A carton table, 1,505 mm long, is a 3 mm stainless sheet on eight ribs of 40 x 20 x 2 mm tube, 207 mm apart, which span 1,858 mm across the machine. A sliding floor passes 10 mm under the ribs, and a 325 kg layer resting on four of them makes the table sag 12 mm, which is too much. This piece must stiffen the table from below, where the ribs can be reached only from their open side, without using up the gap. Twenty a year, beside food cartons in a dry hall.

Deeper ribs would eat the gap, so I close the table's underside. A second sheet on the ribs' lower faces turns them and the top sheet into a flat box, with metal at both outer faces, where it does most against bending.

A 1.52 mm sheet is enough. For one rib's width the stiffness rises from about 37,000 to 122,000 mm⁴, and the sag falls from 12 mm to under 4. The skin takes 1.5 mm of the gap and leaves 8.4 mm, so the floor runs clear.

The skin hides the ribs, so it is joined by plug welds through 8 mm holes: eleven on each rib, 170 mm apart, 88 in all. The sheet is 1,505 x 1,760 mm and stops short of the ribs' ends. It is 304 like the rest of the table, laser-cut, and passivated after welding.

CAD program (FreeCAD, mm):

```python
"""Table skin."""

import FreeCAD as App
import Part
from FreeCAD import Vector

TABLE_X = (-2240, -735)
TABLE_Y = 880
TABLE_RIBS = [207 * (k - 3.5) for k in range(8)]
TABLE_SKIN, PLUG_WELDS = 1.52, (8, 170, 11)  # a skin under the ribs makes the table a closed panel; the plug welds' size, pitch and number on a rib


def through(piece, points, d):
    """Holes along z through the piece in hand."""
    return piece.cut([Part.makeCylinder(d / 2, 2 * TABLE_SKIN, Vector(x, y, -TABLE_SKIN)) for x, y in points])


d, pitch, count = PLUG_WELDS
length = TABLE_X[1] - TABLE_X[0]
sheet = Part.makeBox(length, 2 * TABLE_Y, TABLE_SKIN, Vector(-length / 2, -TABLE_Y, -TABLE_SKIN / 2))
sheet = through(sheet, [(x, pitch * (k - (count - 1) / 2)) for x in TABLE_RIBS for k in range(count)], d)

result = sheet
Part.show(result)
```
